The cross walls of our bathroom drawers are 15 thick fibreboard with a raw top edge. Please design what covers that edge. There are three such walls in a unit, so we need 12,000 a year.

The raw edge is 508 long and 15 wide, and lies between two side walls whose finished tops are 1 mm higher. The cover should end level with them, and mustn't stand out past the wall's faces, because the side walls butt up to its ends and the drawer's front is screwed flat against one of the walls.

Wet hands, dripping bottles and sleeves pass over it every day, so it must keep water out of the board and not scratch. It carries no load. The decor is oak.

The step of 1 mm to the side walls sets the thickness, so this is a strip of 1 mm ABS in the oak decor. ABS doesn't swell, and it closes the board's most thirsty face. A varnish alone would leave the fibre edge soft to knocks, and couldn't fill a 1 mm step.

The strip is extruded and bought as a 22 wide coil. It goes on with hot-melt glue and is then trimmed flush to 508 x 15. The spare 7 of width means that it needn't be placed exactly before trimming.

Both long upper edges get a 0.5 mm bevel in the same pass. That takes off the sharp corner that hands and sleeves would meet, and leaves 0.5 of full edge above the glue line. The ends stay square, because they butt against the side walls.

The model, in CadQuery:

```python
"""Box end band."""

import cadquery as cq

WIDTH = 600
BOARD = 18
BAND = 1
BAND_BEVEL = 0.5
INSIDE = WIDTH - 2 * BOARD
SIDE_ROOM = 13  # the runner springs to any room from 12.7 to 13.2
WALL = 15
BOX_IN = INSIDE - 2 * SIDE_ROOM - 2 * WALL
length = BOX_IN
width = WALL

band = (
    cq.Workplane("XY")
    .box(length, width, BAND, centered=(True, True, False))
    .faces(">Z")
    .edges("|X")
    .chamfer(BAND_BEVEL)
)

result = band
```
